Liquid propane must lose its pressure before it boils in a freezer's evaporator. This part is the restriction, without moving parts. Sizes in mm: x from the middle, y back from the front, z above ground.

- Pressure falls from about 15 bar to 1.4 bar, at -35 °C.
- Inlet: the drier's socket at y 678, z 59.4, bore 2.1, from x 175 to 162.
- Outlet: the evaporator's socket at y 668, z 1,600, bore 2.1, from x 164 to 154. Both open to the right and are brazed; filler must not block the flow.
- On the way it gives heat to the suction line, an 8 mm copper tube standing at x 187, y 668, straight up to z 1,525. Touch it over at least 1.1 m.
- It passes the deck, z 285, at x 232, y 668, through a slot 2.8 wide.
- Below the deck, the compressor's shell reaches back to y 621, and the rear guard starts at y 710.
- Quantity: 3,000 a year.

A long tube with a very fine bore drops the pressure by friction. I take copper, 2 mm outside and 0.7 mm inside, about 2.5 m long. Bore and length are estimates, to be settled in a cooling test.

The direct route is only about 1.7 m long. A coil of four turns takes up the rest: 4 × 2π × 32 mm = 0.8 m. It stands flat behind the compressor, 19 mm before the guard. If the test asks for another length, the coil can change and the rest can stay.

Above the deck the tube moves over to the suction line and rises against it, with the two centres 5 mm apart. They touch over some 1.17 m and are soldered there. Copper on copper passes the heat well.

Both tips stand 12 mm past the inner ends of their sockets. Brazing filler that creeps through the gap then stops on the outside of the tube and doesn't reach the 0.7 mm hole.

CAD program (build123d, mm):

```python
"""Capillary."""

from build123d import *

BACK = (0, 1, 0)
RIGHT = (1, 0, 0)
CUT = Mode.SUBTRACT
PAN_Z = 50
DECK_Z = 285
COIL, COIL_R, COIL_TURNS, COIL_PITCH = (165, 104), 32, 4, 3  # the capillary's spare length
DRIER = Vector(85, 678, PAN_Z + 9.4)
DRIER_L = 90
EVAP_D = 8
EVAP_TOP = 1600
FEED_X = 150
CAP_D, CAP_WALL, CAP_R, CAP_X, CAP_IN = 2, 0.65, 8, 232, 12  # the capillary's tips stand CAP_IN past their brazed sockets
TAIL_Y = 668
SUCTION_X = 187


def capillary_paths():
    """From the drier to the coil, and from the coil on. It rises soldered to the suction line: the heat exchanger, 1.2 m long."""
    side, back, jog = COIL[0] + COIL_R, DRIER.Y + COIL_TURNS * COIL_PITCH, 200
    x, across = SUCTION_X + (EVAP_D + CAP_D) / 2, DECK_Z + 60
    return ([(DRIER.X + DRIER_L - 13 - CAP_IN, DRIER.Y, DRIER.Z), (side, DRIER.Y, DRIER.Z), (side, DRIER.Y, COIL[1])],
            [(side, back, COIL[1]), (side, back, jog), (CAP_X, back, jog), (CAP_X, TAIL_Y, jog), (CAP_X, TAIL_Y, across), (x, TAIL_Y, across), (x, TAIL_Y, EVAP_TOP), (FEED_X + 4 - CAP_IN, TAIL_Y, EVAP_TOP)])


low, high = capillary_paths()
turn = Plane((COIL[0], DRIER.Y, COIL[1]), x_dir=RIGHT, z_dir=BACK) * Edge.make_helix(COIL_PITCH, COIL_PITCH, COIL_R, lefthand=True)
with BuildPart() as capillary:
    with BuildLine() as path:
        FilletPolyline(*low, radius=CAP_R)
        add([Pos(0, k * COIL_PITCH) * turn for k in range(COIL_TURNS)])
        FilletPolyline(*high, radius=CAP_R)
    with BuildSketch(Plane(low[0], z_dir=RIGHT)):
        Circle(CAP_D / 2)
        Circle(CAP_D / 2 - CAP_WALL, mode=CUT)
    sweep(path=path.wire())

result = capillary.part
```
